The gripping head of a 20 t forging manipulator ends in a neck tube, 530 mm outside and 426 mm inside, and must be removable from the spindle that turns it. The spindle's drum is 740 mm across. Its flat face has twenty M30 × 2 threads on a 665 mm circle, usable to 65 mm deep, and a central spigot of 439.75 mm that stands out 20 mm. This part joins the neck to that face; the neck can be cut to suit. A cylinder of 410 mm lies in the neck and ends 22 mm from the joint face. The joint carries 850 kN·m of bending and 197 kN·m of torque. Three a year, in radiant heat.

The worst of twenty screws sees 4 × 850 / (20 × 0.665) = 256 kN, and has to pull that across to the neck's wall, 67 mm further in. A ring 130 mm thick bends there with about 74 MPa; at half the thickness it would be four times that. I saw it from heavy S355 tube, which welds to the neck.

The 426 mm bore continues the neck's and clears the cylinder by 8 mm all round. A 45 mm groove at the mouth beside the neck takes the weld. It leaves 7 mm of the neck's 52 mm wall at the outside, where the bending is greatest, so the root is gouged out and welded from there too. After welding and stress relief, the joint face is faced and the spigot's seat is milled, 440 mm wide and 21 mm deep, so the faces meet before the spigot bottoms.

The screw holes are 33 mm, with seats of 48 mm sunk 45 mm deep. That hides the heads and leaves 85 mm of ring under them.

The model, in OpenSCAD:

```openscad
// Neck flange.

$fn = 96;

LEAD_IN = 1;
CLEARANCE = 33;  // M30
SPIGOT_L = 20;
DRUM_OD = 740;
DRUM_T = 130;
DRUM_PCD = 665;
DRUM_BOLTS = 20;
DRUM_SINK = 45;
SINK_D = 48;
NECK_BORE = 426;
SPIGOT_D = 440;
NECK_BEVEL = 45;

eps = 0.01;


// The flange's section, with a lead-in at the spigot and a weld groove at the neck.
module section() {
    polygon([
        [SPIGOT_D / 2 + LEAD_IN, 0],
        [DRUM_OD / 2, 0],
        [DRUM_OD / 2, DRUM_T],
        [NECK_BORE / 2 + NECK_BEVEL, DRUM_T],
        [NECK_BORE / 2, DRUM_T - NECK_BEVEL],
        [NECK_BORE / 2, SPIGOT_L + 1],
        [SPIGOT_D / 2, SPIGOT_L + 1],
        [SPIGOT_D / 2, LEAD_IN]
    ]);
}


module ring_of(pcd, count, start = 0) {
    for (k = [0 : count - 1])
        rotate([0, 0, start + 360 * k / count])
            translate([pcd / 2, 0, 0])
                children();
}


// A through hole with its counterbore sunk from the top face.
module bolt_hole() {
    translate([0, 0, -eps])
        cylinder(h = DRUM_T + 2 * eps, d = CLEARANCE);
    translate([0, 0, DRUM_T - DRUM_SINK])
        cylinder(h = DRUM_SINK + eps, d = SINK_D);
}


difference() {
    rotate_extrude($fn = 360)
        section();
    ring_of(DRUM_PCD, DRUM_BOLTS)
        bolt_hole();
}
```
